- A loose strand or a dropped screw must not bridge the busbars of a 208 V panel to the earthed steel pan behind them. This part covers the pan.
- Datum: the panel's middle on the pan's front face, X right, Z up, in mm.
- Pan: flat between X ±83.6, where its side flanges start to bend forward.
- Live parts: three upright bars, 13 in front of the pan, out to X ±57.5. Cable lugs reach down to Z −271 and up to Z 341. Neutral bars reach X ±71.
- Moulded bases lie on the part and are screwed through it to the pan with M4 screws at X ±74, Z ±235 and at X ±36, Z 305.
- The bars may reach about 90 °C, an estimate still to be tested.
- 3,000 panels a year, one in each.

One sheet covers the whole live area, so there is no seam for a strand to find. It is 162 × 650 mm and sits 35 mm above the panel's middle, because the lugs reach further up than down. It runs from Z −290 to 360, which is 19 mm past the lugs at both ends. Sideways it passes the neutral bars by 10 mm and stays 2.6 mm clear of the pan's bends, so it lies flat.

Polycarbonate of a flame-retardant grade withstands the estimated 90 °C and does not feed a fire beside the bars. At 0.8 mm it takes little of the 13 mm behind them.

Six 4.5 mm holes match the screws of the bases. Those screws hold the sheet, so it needs no glue or fasteners of its own.

A steel-rule die cuts the outline, its 3 mm corners and the holes in one stroke, and costs little enough for 3,000 a year.

CAD program (build123d, mm):

```python
"""Insulating sheet. The origin is the middle of its back face, 35 above the panel's middle; X points right, Y up and Z forward, away from the pan."""

from build123d import *

LEFT, RIGHT = SIDES = (-1, 1)
CLEAR_D = 4.5
INSULATOR_W, INSULATOR_L, INSULATOR_T = 162, 650, 0.8
INSULATOR_Z, INSULATOR_R = 35, 3
BASE_Z = 235
BASE_SCREW_X = 74
NEUTRAL_Z = 305
NEUTRAL_BASE_SCREWS = [(side * 36, 0) for side in SIDES]
BASE_SCREWS = [(side * BASE_SCREW_X, end * BASE_Z) for end in SIDES for side in SIDES] + [(x, NEUTRAL_Z + z) for x, z in NEUTRAL_BASE_SCREWS]

with BuildPart() as sheet:
    with BuildSketch():
        RectangleRounded(INSULATOR_W, INSULATOR_L, INSULATOR_R)
        with Locations(*[(x, z - INSULATOR_Z) for x, z in BASE_SCREWS]):
            Circle(CLEAR_D / 2, mode=Mode.SUBTRACT)
    extrude(amount=INSULATOR_T)

result = sheet.part
```
